Inside the shell of a towed sonar body, this part takes the screws that hold an outside array of 3.8 kg and its two end fairings; 50 are needed a year. From the array's middle, with x along it, M5 screws arrive at x −205, 0 and 205, y ±34 mm, and at x ±308, y ±18, each through a steel spacer that stands on this part and squeezed by up to 3 kN, while a 7 mm cable in a grommet for a 25 mm hole passes at x −257, y 0. The shell's flat inside is 112 mm wide but narrows aft of x −187, to 62 mm at x −325; seawater surrounds everything, and a 50 mm zinc anode on an M6 screw must sit here and protect the array's aluminium housing through its screws.

Ten loose nuts inside a shell would be slow to fit and easy to lose. One plate replaces them, and it joins anode, screws and housing electrically, so it must be metal. I choose 316 stainless, which holds its threads in seawater.

It is 5 mm thick, which gives the M5 screws one diameter of thread. A launch snatch of five times the array's weight is 3.8 × 9.81 × 5 = 186 N, small beside the screws' own squeeze.

At 650 × 80 mm it reaches 17 mm beyond the end screws and 6 mm beyond the side ones, and leaves 16 mm of the flat land on each side where that is widest. The corners have a 30 mm radius, which keeps the aft end on the land where it narrows. The anode's M6 thread is in the middle, between the array screws. The laser cuts the outline and the 25 mm cable hole; the threads are then drilled and tapped.

CAD program (CadQuery, mm):

```python
"""Nut plate. An anode in its middle guards the array's housing, through the six screws."""

import cadquery as cq

SIDES = (-1, 1)  # the two ways from the middle, along x or y
ARRAY_L = 560
ARRAY_SCREWS = [(x, s * 34) for x in (-205, 0, 205) for s in SIDES]
ARRAY_LEAD_X = -257
LEAD_GROMMET_HOLE = 25
FAIRING_SCREWS = [(28, -18), (28, 18)]
NUT_PLATE = (650, 80, 5, 30)  # length, width, thickness, corner radius


def fairing_screw_spots():
    return [(end * (ARRAY_L / 2 + x), y) for end in SIDES for x, y in FAIRING_SCREWS]


result = (
    cq.Workplane("XY")
    .box(NUT_PLATE[0], NUT_PLATE[1], NUT_PLATE[2], centered=(True, True, False))
    .edges("|Z")
    .fillet(NUT_PLATE[3])
    .faces(">Z")
    .workplane(origin=(0, 0, 0))
    .pushPoints([(ARRAY_LEAD_X, 0)])
    .hole(LEAD_GROMMET_HOLE)
    .pushPoints([(0, 0)])
    .hole(6)
    .pushPoints(ARRAY_SCREWS + fairing_screw_spots())
    .hole(5)
)
```
